Eleven nylon strings end at the tail of the oud, and this part holds them there. Together they pull 396 N toward the neck, permanently.

Use the underside of the soundboard, on the centreline at the tail, as datum. The part sits against a flat half-round face of 50 mm radius that reaches from 2 mm above the datum downward. Two 6 mm dowels stand 7.5 mm out of that face, 20 mm either side of the centre and 15 mm below the datum. The bridge, 112 mm further on, needs every string to start 5 mm above the datum. Across, the bass starts at −38.25 mm; five pairs follow, 15 mm from pair to pair and 3 mm within a pair, up to +38.25 mm.

The thickest string is 1.04 mm, the thinnest 0.61 mm. Strings are changed by the player, who ties a knot in each. It rests against clothing. 150 a year.

The strings pass 3 mm above the edge that the part bears on, so they try to tip it off at the bottom. On the dowels, 17 mm lower, that is 396 × 3 / 17 = 70 N, or 35 N each. Over 7.5 mm of glued length it makes 0.25 MPa.

I use rosewood, which is hard enough for knots to pull against without bushings. It is 12 mm thick: the dowel holes go in 8 mm, with 0.5 mm of room for glue, and leave 4 mm of unbroken wood outside.

Each string has its own 1.5 mm hole, so any gauge threads easily. A plain knot is three strands thick, or 2.15 times the string. In the thickest that is 2.2 mm, which stays behind, but in the thinnest only 1.3 mm, which can pull through. Strings under 0.8 mm must therefore be knotted round a 4 mm offcut of the thickest string, which lies upright across the hole; the player has to be told so. The part is 90 mm wide. It reaches 10 mm above the datum, which leaves 4.2 mm of wood over the holes, and 32 mm below it in a shallow arc, inside the half-round face. The corners are rounded to 4 mm for clothing. It is drilled and cut out in one setting, glue face up.

The part in CadQuery (millimetres):

```python
"""Anchor."""

import cadquery as cq

CAP_T = 1.5
TAIL_DOWEL, TAIL_DOWEL_AT = (6, 30), (20, -15)
TAIL_DOWEL_IN = 21
GLUE_ROOM = 0.5
STRING_HOLE = 1.5
BRIDGE_COURSES = (15, 3)
ANCHOR_W, ANCHOR_T, ANCHOR_UP, ANCHOR_DOWN, ANCHOR_HOLES_Z = 90, 12, 10, 32, 5


def string_places(pitch, gap):
    """Across the oud, from the bass string: that lies at -X, uppermost for a right-handed player."""
    edge = (5 * pitch + gap / 2) / 2
    return [-edge] + [course * pitch - edge + side * gap / 2 for course in range(1, 6) for side in (-1, 1)]


def pair(x, *rest):
    return [(x, *rest), (-x, *rest)]


anchor = (
    cq.Workplane("XZ")
    .moveTo(-ANCHOR_W / 2, 0)
    .threePointArc((0, -ANCHOR_DOWN), (ANCHOR_W / 2, 0))
    .polyline(pair(ANCHOR_W / 2, ANCHOR_UP), includeCurrent=True)
    .close()
    .extrude(ANCHOR_T)
    .edges("|Y")
    .fillet(4)
)
anchor = (
    anchor.copyWorkplane(cq.Workplane("ZX"))
    .pushPoints([(ANCHOR_HOLES_Z, x) for x in string_places(*BRIDGE_COURSES)])
    .hole(STRING_HOLE)
)
anchor = (
    anchor.copyWorkplane(cq.Workplane("ZX"))
    .pushPoints([(z, x) for x, z in pair(*TAIL_DOWEL_AT)])
    .hole(TAIL_DOWEL[0], TAIL_DOWEL[1] - TAIL_DOWEL_IN - CAP_T + GLUE_ROOM)
)

result = anchor
```
